The type and rating of a small air cylinder must stay readable on its body. Design the carrier for that print; the artwork comes separately.

It goes on a flat, anodised aluminium face, 18 mm long and about 25 mm wide. Measured along the body from the middle of that face, a transport plug's tab reaches in as far as -4.8 mm, and the face ends at +9 mm. The end caps on either side stand 0.25 mm higher, and the carrier must stay below them so that brackets can lie flat across.

Expect grease, wiping and -20 to +80 °C. It is applied by hand. Quantity: 20,000 a year.

Only 0.25 mm of height is free, which rules out a riveted plate. A self-adhesive PET film 0.1 mm thick stays 0.15 mm below the caps. It is clear, so the aluminium is the background for the print.

Between the plug's tab and the end of the face there are 13.8 mm. The label takes 11 mm of that, which leaves 2.8 mm for placing it by hand. Across the body it is 15 mm wide, well inside the flat. The corners have a 0.8 mm radius, since a sharp corner lifts first when the body is wiped. A steel-rule die cuts the outline.

The part in CadQuery (millimetres):

```python
"""Label."""

import cadquery as cq

LABEL_SIZE = (11, 15)
LABEL_THICK = 0.1
LABEL_R = 0.8

label = (
    cq.Workplane("XY")
    .rect(*LABEL_SIZE)
    .extrude(LABEL_THICK)
    .edges("|Z")
    .fillet(LABEL_R)
)

result = label
```
